Closing a greased side brush gearbox from below, this part also carries the lower end of the brush's shaft close to the floor of a cleaning robot. In depth below the motor's face, with x from the brush's axis: the gearbox wall ends at 16 mm, 30 mm wide and from x -15 to 51.7; 2 mm gear pins end at 16.8 mm at x 14.7 and 29.7, under gears whose lower faces are at 15.6 and 10.3 mm; and ST2.2 x 6.5 thread-forming screws come down through the upper half's floor, 2 mm deep, at (-18, 0) and (54.3, -11.5). The shaft, 9.2 mm thick at most, turns at its top on a stub axle of the upper half, from 10.6 to 15.6 mm, and below in a bronze bush of 8 x 12 x 6 mm that must end at 33.8 mm, beyond a 16.6 mm hole in the chassis floor, whose top is at 18.3 mm; the brush can push sideways with 1.6 N at 47 mm. Yearly need: 50,000.

The side push acts well below the gears, so the bush belongs as low as it can go. A tower, 16.3 mm across at its root to pass the chassis hole, carries it down to 33.8 mm. The push then acts only about 13 mm beyond the bush, whose load stays near 3 N.

Glass-filled PBT is stiff enough for that tower with a wall of 2 mm round the bush, and it holds the press fit: the seat is 11.96 mm for a 12 mm bush, with a chamfer to start it. Above the seat the passage is about 10 mm wide and clears the shaft.

The lid itself is a 2 mm plate with the gearbox's outline. Bosses on it steady the free ends of both gear pins and stop just short of the gears; the longer one reaches 5.5 mm into the box. Two slim screw bosses, 14 mm long, rise beside the wall to meet the upper half's floor. Plate, tower and bosses all draw along one axis, so the part is injection moulded without slides.

CAD program (CadQuery, mm):

```python
"""Side brush base, drawn upside down: z is the depth below the motor's face, and the origin lies on the brush's axis."""

import math
import cadquery as cq

DRAFT = 0.6
THIN = 2.0  # the lid's plate, and the upper half's floor
SMALL_BOSS_D = 5.2
SMALL_PILOT_D = 1.75
LEAD_IN = 0.4  # chamfer at the mouth of a seat, and on what enters it
PINION, FIRST, SECOND_PINION = (0.5, 12), (0.5, 48), (0.7, 12)
BRUSH_GEAR = (0.7, 30)
GEAR_PIN_D = 2
STAGE_B, STAGE_C, CASE_TOP = (6.3, 10.3), (10.6, 15.6), 16  # depths below the motor's face
BRUSH_MOTOR_Z = 47.3  # height of the motor's face over the ground
BRUSH_HUB_TOP = 12.5  # height of the brush hub's top over the ground
BRUSH_BUSH_L = 6


def polar(angle, r, start=(0, 0)):
    return start[0] + r * math.cos(math.radians(angle)), start[1] + r * math.sin(math.radians(angle))


def centres(a, b):
    return a[0] * (a[1] + b[1]) / 2


BRUSH_SECOND_X = centres(SECOND_PINION, BRUSH_GEAR)
BRUSH_FIRST_X = BRUSH_SECOND_X + centres(PINION, FIRST)
BRUSH_MOTOR_X = BRUSH_FIRST_X + centres(PINION, FIRST)
BRUSH_BASE_SCREWS = [(-18, 0), (BRUSH_MOTOR_X + 9.6, -11.5)]
BRUSH_GEAR_FOOT = BRUSH_MOTOR_Z - BRUSH_HUB_TOP
LEAN = math.tan(math.radians(DRAFT))


def belt(wp, *circles):
    """The outline that a taut band makes round circles (x, y, r), given counter-clockwise."""
    pairs = list(zip(circles, [*circles[1:], circles[0]]))
    normals = [math.degrees(math.atan2(b[1] - a[1], b[0] - a[0]) - math.acos((a[2] - b[2]) / math.dist(a[:2], b[:2]))) for a, b in pairs]
    wp = wp.moveTo(*polar(normals[-1], circles[0][2], circles[0]))
    for k, (a, b) in enumerate(pairs):
        turn = (normals[k] - normals[k - 1]) % 360
        wp = wp.threePointArc(polar(normals[k - 1] + turn / 2, a[2], a), polar(normals[k], a[2], a))
        wp = wp.lineTo(*polar(normals[k], b[2], b))
    return wp.close()


def drafted(d, z0, z1, x=0, y=0):
    """A round prism from z0 to z1, of diameter d at z0, that narrows toward z1."""
    length = abs(z1 - z0)
    way = cq.Vector(0, 0, math.copysign(1, z1 - z0))
    return cq.Solid.makeCone(d / 2, d / 2 - length * LEAN, length, cq.Vector(x, y, z0), way)


def hole(d, z0, z1, x=0, y=0):
    return cq.Workplane("XY", origin=(x, y, z0)).circle(d / 2).extrude(z1 - z0)


def lead_in(d, z, inward, x=0, y=0, size=LEAD_IN):
    """Chamfer at the mouth of a hole, which runs on from z upward (1) or downward (-1)."""
    return cq.Solid.makeCone(d / 2 + size, d / 2 - 0.1, size + 0.1, cq.Vector(x, y, z), cq.Vector(0, 0, inward))


def ear(place, toward, w):
    dx, dy = toward[0] - place[0], toward[1] - place[1]
    return (
        cq.Workplane("XY")
        .transformed(
            offset=(place[0] + dx / 2, place[1] + dy / 2, CASE_TOP),
            rotate=(0, 0, math.degrees(math.atan2(dy, dx))),
        )
        .slot2D(math.hypot(dx, dy) + w, w)
        .extrude(THIN)
    )


BRUSH_PINS = [(BRUSH_SECOND_X, STAGE_C[1] + 0.1), (BRUSH_FIRST_X, STAGE_B[1] + 0.2)]

foot = BRUSH_GEAR_FOOT - 1

base = belt(
    cq.Workplane("XY", origin=(0, 0, CASE_TOP)),
    (0, 0, 15),
    (BRUSH_MOTOR_X, -8, 7),
    (BRUSH_MOTOR_X, 8, 7),
).extrude(THIN)
for x, y in BRUSH_BASE_SCREWS:
    base = base.union(ear((x, y), (x * 0.8, y * 0.8), SMALL_BOSS_D + 0.2))

for x, z in BRUSH_PINS:
    base = (
        base.union(drafted(4.5, CASE_TOP, z, x))
        .cut(hole(GEAR_PIN_D + 0.05, z, CASE_TOP + 1.1, x))
        .cut(lead_in(GEAR_PIN_D, z, 1, x, size=0.3))
    )

# Screw bosses, with holes for thread-forming screws; the diameters hold half way down
boss_l = CASE_TOP - THIN
for x, y in BRUSH_BASE_SCREWS:
    base = (
        base.union(drafted(SMALL_BOSS_D + boss_l * LEAN, CASE_TOP, THIN, x, y))
        .cut(drafted(SMALL_PILOT_D + boss_l * LEAN, THIN, CASE_TOP, x, y))
    )

base = (
    base.union(drafted(16.3, CASE_TOP + THIN, foot))
    .cut(drafted(10, CASE_TOP, foot))
    .cut(hole(11.96, foot - BRUSH_BUSH_L, foot))
    .cut(lead_in(11.96, foot, -1))
)

result = base
```
